A punch holder slides in a guide at up to 300 strokes a minute and must not turn. The key that prevents this is yours.

Heights are from the holder's lower face, radii from its axis. The holder is 88.97 mm across. Its seat for the key is 10 mm wide with a flat floor at 40.5 mm radius, straight from 9.5 mm up and open at the top, 37 mm. Two M4 threads, 8 mm deep, enter the floor at 19 and 28 mm.

With the holder at rest, the guide's slot is 10 mm wide up to 24 mm and 11 mm wide above. The key enters from above. At its lower end the slot has a 13 mm round pocket, centred 5 mm below the holder's face and reaching out to 49 mm radius; stay inside that radius. The holder travels 19.75 mm down and 0.5 mm up from rest.

A setter's 15 Nm puts about 320 N sideways on the key. There is oil and scale. Yearly need: 1,000.

This is a small sliding part that wears on its flanks, so I mill it from D2 tool steel, harden it, grind it and hard chrome it. It is 9.96 mm wide, a close fit in both seat and slot.

It is 8 mm thick and reaches 48.5 mm radius, 0.5 mm inside the limit. About 4 mm of that stands in the guide's slot. At rest some 12 mm of its length is in the narrow part, so 320 N gives about 320 / (4 x 12) = 7 MPa.

The key is 22 mm long, from 11.5 to 33.5 mm. Its square lower end thus stays in the straight part of the seat, and at full travel it is 8.25 mm below the resting holder's face, still inside the round pocket.

The two lower corners have 0.8 mm chamfers. They bridge the 0.5 mm step on each side where the slot narrows from 11 to 10 mm.

Counterbores 8 mm wide and 4.5 mm deep sink the 4 mm screw heads and leave 3.5 mm of steel under them.

The model, in build123d:

```python
"""Key. The origin is on the seat's floor (40.5 mm radius) at the key's lower end (11.5 mm above the holder's lower face); x points outward, z up."""

from build123d import *

FIT = 0.04
CLEARANCE = {3: 3.4, 4: 4.5, 12: 13}
SLOT_W = 10
KEY_T = 8
KEY_L = 22
KEY_SCREW = 4
KEY_HOLES = (7.5, 16.5)
KEY_BORE, KEY_BORE_H, KEY_LEAD = 8, 4.5, 0.8


def radial(angle, r, z):
    """A place at distance r from this program's z axis, whose own z points away from that axis."""
    return Rot(0, 0, angle) * Pos(r, 0, z) * Rot(0, 90, 0)


with BuildPart() as key:
    Box(KEY_T, SLOT_W - FIT, KEY_L, align=(Align.MIN, Align.CENTER, Align.MIN))
    chamfer(key.edges().filter_by(Axis.X).group_by(Axis.Z)[0], KEY_LEAD)
    with Locations(*[radial(0, KEY_T, z) for z in KEY_HOLES]):
        CounterBoreHole(CLEARANCE[KEY_SCREW] / 2, KEY_BORE / 2, KEY_BORE_H)

result = key.part
```
